An arm joins a curved plastic door leaf to its pivot in a delivery robot, two arms to a leaf, 8,000 a year. Measured from the pivot's axis, the leaf's two screw seats lie at 175 mm, 56 mm apart and 14 mm to one side of the arm's outer face, and their M4 screws come from outside with no access behind; a 4 mm thick toothed sector lies on the arm's inner face with M4 threads 20 mm behind the axis and 50 mm ahead of it, and holds the bearing, whose 18 mm flange, 1 mm thick, stands out toward the arm in half of the places. A buffer stops the arm's edge 90 mm from the axis and two proximity switches, one for shut and one for open, sense its two edges at 115 mm; the leaf may be pushed inward with 100 N, all on one arm, and the drive turns it with up to 14 N m.

Everything here lies either in one plane or square to it, so one piece of 3 mm steel with a single bend will do, laser-cut and zinc-plated.

- Round the axis the web is a 60 mm disc with a 19 mm hole. The hole clears the bearing's flange, so the sector alone locates the bearing and the arm's tolerance doesn't reach the teeth.
- Two 4.5 mm holes take the sector's screws, 70 mm apart. Their play lets the leaf be set before tightening. When 14 N m presses the arm on the buffer, with 156 N, the screw toward the leaf holds 244 N and the other 89 N.
- The neck is 32 mm wide with straight parallel edges, which gives buffer and switches a definite place to meet.
- Toward the leaf it widens to 72 mm, and a tab turns up with its face at 175 mm. Its 5.4 mm holes are for self-clinching nuts, since nobody can hold a nut there.
- A 100 N push bends the tab's root with about 1,250 N mm. Over 72 by 3 mm that is 12 MPa. The neck carries the same moment over 32 by 3 mm, at 26 MPa, still far below the 235 MPa at which mild steel yields.

The model, in CadQuery:

```python
"""Door arm."""

import cadquery as cq

SIDES = (-1, 1)
TAB_EDGE = 7
ARM_REACH, ARM_T, ARM_PITCH, ARM_TAB = 175, 3, 56, 14  # to the tab's face; between its screws; arm's outer face to the screws
CLEAR = {3: 3.4, 3.5: 3.9, 4: 4.5, 4.2: 4.8, 5: 5.5, 6: 6.6, 8: 9, 10: 10.5}  # clearance hole for each screw size
CLINCH_HOLE = 5.4  # M4 threads in 3 mm sheet are self-clinching nuts


def folded(reach, start, height, t, r):
    """The section of a bent strip, from its flat's free end to the top of its tab; r is the inner radius."""
    return (
        cq.Workplane("YZ")
        .moveTo(start, 0)
        .lineTo(r + t - reach, 0)
        .tangentArcPoint((-reach, r + t), relative=False)
        .lineTo(-reach, height)
        .lineTo(t - reach, height)
        .lineTo(t - reach, r + t)
        .tangentArcPoint((r + t - reach, t), relative=False)
        .lineTo(start, t)
        .close()
    )


SECTOR_FIXES = (-50, 20)
ARM_HUB, ARM_NECK, ARM_END, ARM_BORE = 30, 16, 36, 19

bend = ARM_REACH - 2 * ARM_T
half = [(ARM_NECK, 0), (ARM_NECK, -130), (ARM_END, 12 - bend), (ARM_END, -bend)]
neck = cq.Workplane("XY").polyline(half[::-1] + [(-x, y) for x, y in half]).close().extrude(ARM_T)
web = (
    cq.Workplane("XY")
    .circle(ARM_HUB)
    .extrude(ARM_T)
    .union(neck)
    .edges("|Z")
    .filter(lambda e: -140 < e.Center().y < -10)
    .fillet(10)
    .faces(">Z")
    .workplane(origin=(0, 0, 0))
    .hole(ARM_BORE)
    .pushPoints([(0, y) for y in SECTOR_FIXES])
    .hole(CLEAR[4])
)

tab = folded(ARM_REACH, 1 - bend, ARM_TAB + TAB_EDGE, ARM_T, ARM_T).extrude(ARM_END, both=True)
clinch_holes = (
    cq.Workplane("XZ", origin=(0, -ARM_REACH, ARM_TAB))
    .pushPoints([(u * ARM_PITCH / 2, 0) for u in SIDES])
    .circle(CLINCH_HOLE / 2)
    .extrude(3 * ARM_T / 2, both=True)
)

result = web.union(tab).cut(clinch_holes)
```
